First gear of a small toy gearbox, fixed on the motor's shaft.

Distances run from the motor's front face.
- Shaft: 2 mm, knurled, ending at 9 mm.
- Mating wheel: 36 teeth, module 0.5, 20-degree pressure angle, profile shift -0.5, face from 5.4 to 8 mm, centre distance 11 mm.
- Ratio 4.5:1.
- The housing leaves a bore of about 6 mm round the shaft, closed at 11 mm; the shaft has some end play.
- 0.7 mN m at 7,500 rpm; about 2.9 mN m when stalled.
- It must not creep along the shaft or split in years of storage.
- Greased, indoors. 200,000 a year.

A ratio of 4.5 against 36 teeth gives 8 teeth. So few would be badly undercut at standard proportions, so the profile is shifted out by 0.5 module. The wheel is shifted in by as much, which keeps the centres at 11 mm. The tips are 5.3 mm across and clear the housing's bore.

Acetal runs quietly at this speed with little grease, and moulds such fine teeth directly. The pinion is 4.8 mm long, from 5 to 9.8 mm, so it covers the wheel's face with room for end play.

The bore is 0.04 mm tight on the shaft, a 2% stretch that acetal can hold. Only 0.57 mm of wall stands under the tooth roots, so a weld line there could split. The outer end is therefore closed, 0.8 mm thick, and gated in its middle, which lets the melt run evenly down the ring. That floor also stops the pinion at the right place on the shaft.

The part in CadQuery (millimetres):

```python
"""Pinion. It is pressed on the motor's knurled shaft until the shaft meets its floor.

z runs outward from its open end, 5 mm from the motor's front face. PINION_X counts from 8 mm behind that face.
"""

import math
import cadquery as cq

LEAD_IN = 0.3
MODULE = 0.5
BACKLASH = 0.06
PINION_FORM = (0.5, 1.3, 0.9)  # profile shift, addendum and dedendum, in modules
PINION_TEETH = 8
MOTOR_SHAFT_D = 2
PINION_X, PINION_FLOOR, PINION_PRESS = (13, 17.8), 0.8, 0.04


def gear_face(teeth, module=MODULE):
    """Involute teeth, the first on +x. Pinions are shifted out."""
    shift, addendum, dedendum = PINION_FORM
    pitch, pressure = module * teeth / 2, math.radians(20)
    base, root, tip = pitch * math.cos(pressure), pitch - module * dedendum, pitch + module * addendum
    middle = (base + tip) / 2

    def involute(angle):
        return math.tan(angle) - angle

    def half(r):
        thickness = (math.pi / 2 + 2 * shift * math.tan(pressure) - BACKLASH / module) / teeth
        return thickness + involute(pressure) - involute(math.acos(min(base / r, 1)))

    def point(r, side, k):
        a = 2 * math.pi * k / teeth + side * half(r)
        return r * math.cos(a), r * math.sin(a)

    gear = cq.Workplane("XY").moveTo(*point(root, -1, 0))
    for k in range(teeth):
        gear = (
            gear.lineTo(*point(base, -1, k))
            .threePointArc(point(middle, -1, k), point(tip, -1, k))
            .lineTo(*point(tip, 1, k))
            .threePointArc(point(middle, 1, k), point(base, 1, k))
            .lineTo(*point(root, 1, k))
        )
        if k < teeth - 1:
            gear = gear.lineTo(*point(root, -1, k + 1))
    return gear.close()


long, bore = PINION_X[1] - PINION_X[0], MOTOR_SHAFT_D - PINION_PRESS
pinion = (
    gear_face(PINION_TEETH)
    .extrude(long)
    .faces("<Z")
    .workplane(origin=(0, 0, 0))
    .cskHole(bore, bore + 2 * LEAD_IN, 90, depth=long - PINION_FLOOR)
)

result = pinion
```
